Design the pinion for the motor that drives a robot vacuum's main roller. 50,000 motors a year will be fitted with it.

All heights are from the motor's mounting face. The shaft is 2.3 mm thick. From 2.5 to 8 mm it carries a straight knurl, whose crests measure 2.42 mm across. The shaft's tail can be supported from behind.

The pinion drives a nylon wheel with 36 teeth of module 0.6, profile shift −0.3 and a pressure angle of 20 degrees. The wheel's axis is 14.7 mm away, and its teeth lie from 2.7 to 6.8 mm. The gear case's floor is at 2 mm.

Speed is up to 9,500 rpm. The torque is 8 mN m, and about 21 mN m before the electronics cut a jam. The motor gets warm, and the pinion must hold on the shaft for the robot's whole life.

The fastest gear sits on a warm shaft, where a plastic press fit would relax. I use free-cutting brass C360, hobbed from bar, which also runs well against nylon.

From the centre distance, 2 × 14.7/0.6 − 36 gives 13 teeth. So few would be undercut, so the profile is shifted by +0.3, which matches the wheel's −0.3 and keeps the distance.

The bore is reamed to 2.38 mm. The knurl's crests measure 2.42, so they bite 0.02 mm into the brass all round and carry the torque. A chamfer of 0.2 mm at the motor's end starts the pinion straight on the shaft. Between bore and tooth root 2.1 mm of brass remain, enough to take the pressing.

It is 4.5 mm long, from 2.5 to 7 mm, and covers the wheel's teeth with 0.2 mm to spare at each end. In a jam the teeth carry 21/3.9 = 5.4 N, about 6 MPa at the root.

The model, in CadQuery:

```python
"""Roller pinion."""

from math import acos, cos, degrees, pi, radians, sin, tan
import cadquery as cq

PINION_TEETH, SHIFT, BACKLASH = 13, 0.3, 0.08
SECOND = (0.6, 36)
ROLLER_PINION_BORE = 2.38
PINION_LEAD_IN = 0.2


def polar(r, angle):
    return r * cos(radians(angle)), r * sin(radians(angle))


def slope(angle):
    return tan(radians(angle))


def teeth(plane, module, count, shift):
    """An involute outline with a tooth on +x."""
    pitch = module * count / 2
    base, tip, root = pitch * cos(radians(20)), pitch + module * (1 + shift), pitch - module * (1.25 - shift)
    involute = lambda angle: tan(angle) - angle
    thick = module * (pi / 2 + 2 * shift * slope(20) - BACKLASH)
    half = lambda r: degrees(thick / (2 * pitch) + involute(radians(20)) - involute(acos(min(1, base / r))))
    start = max(base, root)
    radii = (start, 0.6 * start + 0.4 * tip, tip)
    outline = plane.moveTo(*polar(start, -half(start)))
    for k in range(count):
        a, b = 360 * k / count, 360 * (k + 1) / count
        up, down = [polar(r, a - half(r)) for r in radii], [polar(r, a + half(r)) for r in radii[::-1]]
        outline = outline.threePointArc(up[1], up[2]).lineTo(*down[0]).threePointArc(down[1], down[2])
        if root < base:
            outline = outline.lineTo(*polar(root, a + half(start) + 0.5)).lineTo(*polar(root, b - half(start) - 0.5))
        if k < count - 1:
            outline = outline.lineTo(*polar(start, b - half(start)))
    return outline.close()


PINION_Z = (2.5, 7)
module = SECOND[0]
hole = ROLLER_PINION_BORE

result = (
    teeth(cq.Workplane("XY", origin=(0, 0, PINION_Z[0])), module, PINION_TEETH, SHIFT)
    .extrude(PINION_Z[1] - PINION_Z[0])
    .faces(">Z")
    .workplane(origin=(0, 0, 0))
    .hole(hole)
    .faces("<Z")
    .edges(cq.selectors.NearestToPointSelector((0, 0, PINION_Z[0])))
    .chamfer(PINION_LEAD_IN)
)
```
